- Job: carries the work table of a 400 kN C-frame press and passes its load into the frame.
- Datum: the ram's axis; x across, y to the rear.
- Below it, all welded to it: two ribs, 410 long, from y = 65 to 95 and from -95 to -65; the upper edges of two side plates, 20 thick with outer faces at x = ±225, from y = -185 to -80.
- In front: a front plate whose rear face is at y = -185, also welded. Behind: a wall at y = 220.
- Above: the table, 500 x 400, on 3 mm of poured resin that takes up unevenness. Four M10 screws at x = ±210, y = ±145 reach 14.5 into this part.
- Pressed-out parts up to 100 in diameter fall through on the axis.
- Load: 442 kN downward, spread by the table.
- Indoors, some oil. 360 a year.

The plate must spread 442 kN onto two ribs and still let a 100 mm part fall through. I make it 450 x 375 x 40 in S355, which welds well, flame cut to size. It ends flush with the side plates and stops 30 short of the rear wall.

The rear edge overhangs its rib by 95. Under an even 2.8 MPa that gives 2.8 x 95²/2 over 40²/6, or 47 MPa, so 40 is ample there. The centre hole is 110: 5 of room all round for falling parts, and still 10 clear of each rib.

The four M10 threads are tapped in a jig after welding, so weld shrinkage doesn't move them. They are blind, 22 deep with the drill stopping at 26.5, because the front pair lies over the side plates. The top needs no milling, since the resin levels the table.

The model, in FreeCAD:

```python
"""Bed plate."""

import FreeCAD as App
import Part
from FreeCAD import Vector

WIDTH = 450
FRONT_Y = -195
PLATE_T = 10
JAW_Y = FRONT_Y + PLATE_T
BED_T = 40
BED_REAR = 190
TABLE_HOLES = (420, 290)
DROP_D = 100
PITCH = {4: 0.7, 5: 0.8, 6: 1, 8: 1.25, 10: 1.5, 12: 1.75}
TAP_DRILL = {4: 3.3, 5: 4.2, 6: 5, 8: 6.8, 10: 8.5, 12: 10.2}
TAP_DEPTH = {5: 12, 6: 13, 8: 16, 10: 22, 12: 24}  # blind threads


def tapped(shape, points, size):
    """A blind thread, down from each of the points."""
    depth = TAP_DEPTH[size]
    down = Vector(0, 0, -1)
    for point in points:
        thread = Part.makeCylinder(size / 2, depth, point, down)
        drill = Part.makeCylinder(
            TAP_DRILL[size] / 2, depth + 3 * PITCH[size], point, down
        )
        shape = shape.cut(thread.fuse(drill))
    return shape


def make_bed_layer(thickness):
    layer = Part.makeBox(
        WIDTH, BED_REAR - JAW_Y, thickness, Vector(-WIDTH / 2, JAW_Y, -thickness)
    )
    drop = Part.makeCylinder(
        (DROP_D + 10) / 2, thickness + 2, Vector(0, 0, -thickness - 1)
    )
    return layer.cut(drop)


table_points = [
    Vector(x * TABLE_HOLES[0] / 2, y * TABLE_HOLES[1] / 2, 0)
    for x in (-1, 1)
    for y in (-1, 1)
]
result = tapped(make_bed_layer(BED_T), table_points, 10)
Part.show(result)
```
